Electronics in a mobile robot stand on a tray with four rubber mounts. This part carries the front two. Datum: floor under the drive axle's middle, y to the rear.

- It spans two steel side plates whose inner faces are at x = ±81.
- A 4 mm thick upright plate crosses between them, from y = -118 to -114, with its top edge at z = 160. The bar may rest on it and be joined to it.
- The mounts stand at x = ±65, y = -108, on a face at z = 166. Each has an M4 stud 10 mm long, and no nut can be reached from below.
- Tray, electronics and leads weigh up to 4 kg, half of it on this bar, with shocks from floor joints.
- It is coated together with the frame, and 100 are needed a year.

Two kilograms hardly load a span of 162 mm, so the mounts decide the section. The studs must screw straight into the bar, because no nut can be held underneath. The height from the cross plate to the mounts' face is 6 mm, and 6 mm of steel gives an M4 thread one and a half diameters. That is plenty for a rubber mount.

So it is stock flat bar of 20 x 6 mm in S235, sawn to 162 mm and tapped through at x = ±65. It needs no bending or milling.

The 20 mm width puts the front edge over the cross plate, where it can be welded, and leaves the studs on the bar's middle line. They come out 4 mm below it and pass 4 mm behind the plate.

CAD program (CadQuery, mm):

```python
"""Front tray bar. The origin is the middle of its underside, which lies at x = 0, y = -108, z = 160 from the brief's datum."""

import cadquery as cq

TROUGH_X = 81
BAR = (20, 6)
MOUNT_X = 65
SIDES = (1, -1)

result = (
    cq.Workplane("XY")
    .box(2 * TROUGH_X, *BAR, centered=(True, True, False))
    .faces(">Z")
    .workplane(origin=(0, 0, BAR[1]))
    .pushPoints([(s * MOUNT_X, 0) for s in SIDES])
    .hole(4)
)
```
